- Encloses the motor behind a robot's gripper and keeps hose water off it. The motor hangs on its adapter, but the tube must keep that adapter from moving rearward: when the jaws close, the gripper's lead screw pushes it with up to 150 N.
- Datum: the flat rear face of the gripper body, 41 mm in diameter, measured rearward along the axis.
- A motor adapter, 24.95 mm in diameter, stands 1.5 mm out of that face. Behind it the motor is 22 mm in diameter and ends, with its tags, at 66.5 mm.
- An O-ring, 25 × 1.5 mm, lies in the body's face in a recess 1.15 mm deep and 28.9 mm across. This part must close it.
- Three M3 threads in the body on a 34.4 mm circle, 120 degrees apart, for cap screws with 5.5 mm heads.
- A 4 mm lead leaves at the rear through a sealing grommet for a 7 mm hole, with a cable tie on the lead inside the tube.
- The gripper's upward tilt ends when the tube's left side, at its rear end, meets a box on the robot's deck. The edge of the box then lies 13.3 mm from the axis.
- 5 a year.

Water can enter only at joints, so the tube and its end cap are one piece, turned from 6061 bar. That leaves two openings, the flange and the lead.

The bore is 22.5 mm, 0.25 mm clear of the motor all round, and the wall is 2 mm. At the mouth it widens to 25 mm for 1.5 mm, to slip over the adapter and centre the tube. The shoulder where it narrows again bears on the adapter and passes the 150 N to the three screws, 50 N each, which is little for M3. The flange is 3.5 mm thick and as wide as the gripper body. Its flat face squeezes the O-ring from 1.5 to 1.15 mm.

The outside is 26.5 mm, which leaves 1.2 mm between the tube and the heads of the three M3 screws. It also sets where the tilt ends, since a thicker tube would meet the box on the deck sooner.

The tube is 75 mm long. Inside, 7 mm stay free behind the motor's tags for the lead and its tie. The cap is 1.52 mm thick, with a 7 mm hole for the grommet. The part is hollowed from the flange end, and the screw holes are drilled in a jig.

CAD program (CadQuery, mm):

```python
"""Motor tube. z points rearward along the axis; the datum, the rear face of the gripper body, is z = 14."""

from math import cos, radians, sin
import cadquery as cq

CLEAR = {2: 2.2, 2.5: 2.7, 3: 3.4, 4: 4.3, 5: 5.3}
EDGE, LEAD_IN = 0.3, 0.5
PLAY = 0.05
SHEET_T = 1.52
TUBE_HOLE = 7
BODY_D = 41
BODY_END = 14
TUBE_D, TUBE_END, TUBE_FLANGE_T, TUBE_PCD, TUBE_ANGLES = 26.5, 89, 3.5, 34.4, (180, 60, -60)
TUBE_BORE, TUBE_CAP_T = 22.5, SHEET_T
ADAPTER_D = 25
ADAPTER_END = 15.5


def polar(r, angle):
    return r * cos(radians(angle)), r * sin(radians(angle))


TUBE_SCREWS = [polar(TUBE_PCD / 2, angle) for angle in TUBE_ANGLES]

# flange and tube
tube = (
    cq.Workplane("XY", origin=(0, 0, BODY_END))
    .circle((BODY_D - PLAY) / 2)
    .extrude(TUBE_FLANGE_T)
    .faces(">Z").edges().chamfer(LEAD_IN)
    .faces(">Z").workplane()
    .circle(TUBE_D / 2)
    .extrude(TUBE_END - BODY_END - TUBE_FLANGE_T)
    .faces(">Z").edges().chamfer(LEAD_IN)
)

# bore, adapter recess and the hole in the cap
tube = (
    tube.faces("<Z").workplane()
    .hole(TUBE_BORE, TUBE_END - TUBE_CAP_T - BODY_END)
    .faces("<Z").workplane()
    .hole(ADAPTER_D, ADAPTER_END - BODY_END)
    .faces("<Z").edges().chamfer(EDGE)
    .faces(">Z").workplane()
    .hole(TUBE_HOLE)
)

# screw holes in the flange
screw_holes = (
    cq.Workplane("XY", origin=(0, 0, BODY_END))
    .pushPoints(TUBE_SCREWS)
    .circle(CLEAR[3] / 2)
    .extrude(TUBE_FLANGE_T)
)

result = tube.cut(screw_holes)
```
